Purpose: to keep splashing water and knocks off a motor driver board, and to take the heat from its transistors. Heights are in mm from the flat plate on which it stands; x and y from the plate's centre.

- Board: top face at 4.6, round 55.2 across, with a flat at y = −23.6. It is cut away to a radius of 3.5 round each cover screw. A tongue 22 wide reaches y = −25.
- Plate threads: four M2 on a 53 circle at 45°.
- Power socket: 10.2 wide, 5.2 high, centred at x = 4.2. Signal socket: 8.25 wide, 4.25 high, at x = −6. Both lie on the board with their mouths at y = −25.8 and must stay open to plugs.
- Transistors: tops at 5.6, in a field of 5 × 23 centred at x = 17.5. A soft 2 mm pad lies on them and wants about 20 % squeeze.
- Quantity: 1,000 a year.

Heat has to leave through this part, so it is aluminium, 6061-T6, milled from solid and anodised black.

The power socket sets the height: its top is at 9.8 mm, and 0.2 mm of air and a 1 mm roof make 11 mm. The walls are also 1 mm, but thin to 0.88 mm at the two corners beside the flat. Inside corners have a radius of 2.2 mm for the end mill.

A boss hangs from the roof to 7.2 mm. That leaves 1.6 mm over the transistors and squeezes the 2 mm pad by 0.4 mm.

Four columns of 3.1 mm radius take the screws and clear the board's cut-outs by 0.4 mm. The head recesses are 4.6 mm across on the 53 mm circle. They would leave only 0.2 mm of skin at the 58 mm outside, so they open through the rim.

The opening for tongue and sockets is stepped to follow them with 0.2 mm to spare at the sides and on top. It runs down to the plate, so that the cover can be lowered over them, and the slot under the tongue needs a seal of its own: a strip of closed-cell foam, 22.4 × 4 mm, taped to the plate before the board goes on. It is 4.2 mm thick with its tape, and the board squeezes it to 3 mm. That seal alone would not keep splashes out: the gaps round the tongue and sockets would stay open, and between the two sockets the gap is 1 mm wide. So they are filled with non-setting butyl sealant from a nozzle once the cover is on. The sockets' mouths stand 0.8 mm out from the flat, and must be kept clear of it. The cover's rim and columns sit on the plate in non-setting flange sealant. The cover can still come off, and both sealants are renewed when it goes back.

The model, in build123d:

```python
"""Driver cover."""

import math
from build123d import *

body_length = 44  # the plate's face, as the z_ values below count it; the part itself is drawn with that face at z = 0
cover_d, cover_flat, cover_corner, cover_chamfer = 58, 25, 6, 0.7
cover_height = 11
cover_screw_circle, cover_screw_angles = 53, [45, 135, 225, 315]
recess_d, recess_depth, recess_mouth = 4.6, 2.2, 3.2
cover_wall, column_r, room_corner = 1, 3.1, 2.2
sink_x, sink_size, sink_corner = 17.5, (5, 23), 1  # heat sink boss over the MOSFETs
power_x = 4.2
power_size = (10.2, 9, 5.2)
signal_x, signal_size = -6, (8.25, 4.05, 4.25)
edge = 0.2
m2 = 2
m25 = 2.5
m4 = 4
clearance = {m2: 2.2, m25: 2.7, m4: 4.5}
board_thick = 1.6
board_lift = 3
tongue_width = 22
fet_height, pad_thick, pad_squeeze = 1, 2, 0.4
z_board = body_length + board_lift
z_parts = z_board + board_thick
z_sink = z_parts + fet_height + pad_thick - pad_squeeze
UP = (Align.CENTER, Align.CENTER, Align.MIN)


def polar(r, angle):
    return r * math.cos(math.radians(angle)), r * math.sin(math.radians(angle))


def circle_of(d, angles):
    return [polar(d / 2, a) for a in angles]


def flatted_round(inset=0, corner=cover_corner):
    with BuildSketch() as shape:
        Circle(cover_d / 2 - inset)
        with Locations((0, inset - cover_flat)):
            Rectangle(cover_d, cover_d, align=(Align.CENTER, Align.MAX), mode=Mode.SUBTRACT)
        fillet(shape.vertices().group_by(Axis.Y)[0], corner)
    return shape.sketch


def cover_room(gap=0):
    """The room under the cover, between its four screw columns, less a gap all round."""
    inside = flatted_round(cover_wall + gap, room_corner - gap)
    columns = circle_of(cover_screw_circle, cover_screw_angles)
    with BuildSketch() as room:
        add(inside)
        with Locations(*columns):
            Circle(column_r + gap, mode=Mode.SUBTRACT)
        fillet([v for v in room.vertices() if any(abs(math.dist((v.X, v.Y), c) - column_r - gap) < 1e-4 for c in columns)], room_corner - gap)
    return room.sketch


def sink_outline():
    with BuildSketch() as sink:
        with Locations((sink_x, 0)):
            RectangleRounded(*sink_size, sink_corner)
    return sink.sketch


# Left, right, height; butyl sealant fills the gaps round tongue and sockets, and a foam strip the slot under the tongue
cover_opening = [
    (-tongue_width / 2 - edge, tongue_width / 2 + edge, z_parts - body_length + edge),
    (signal_x - signal_size[0] / 2 - edge, power_x + power_size[0] / 2 + edge, z_parts - body_length + signal_size[2] + edge),
    (power_x - power_size[0] / 2 - edge, power_x + power_size[0] / 2 + edge, cover_height - cover_wall)]

outline, room, sink = flatted_round(), cover_room(), sink_outline()
with BuildPart() as cover:
    extrude(outline, cover_height, dir=(0, 0, 1))
    chamfer(cover.edges().group_by(Axis.Z)[-1], cover_chamfer)
    extrude(room, cover_height - cover_wall, dir=(0, 0, 1), mode=Mode.SUBTRACT)
    with BuildSketch(Plane.XY.offset(z_sink - body_length)):
        add(sink)
    extrude(amount=body_length + cover_height - cover_wall - z_sink)
    for left, right, height in cover_opening:
        with Locations(((left + right) / 2, -cover_flat, 0)):
            Box(right - left, 4 * cover_wall, height, align=UP, mode=Mode.SUBTRACT)
    with Locations((0, 0, cover_height)):
        with PolarLocations(cover_screw_circle / 2, len(cover_screw_angles), cover_screw_angles[0]):
            CounterBoreHole(clearance[m2] / 2, recess_d / 2, recess_depth)
            CounterSinkHole(clearance[m2] / 2, recess_d / 2 + edge, recess_depth, 90)
            Box(recess_d, recess_mouth, recess_depth, align=(Align.MIN, Align.CENTER, Align.MAX), mode=Mode.SUBTRACT)

result = cover.part
```
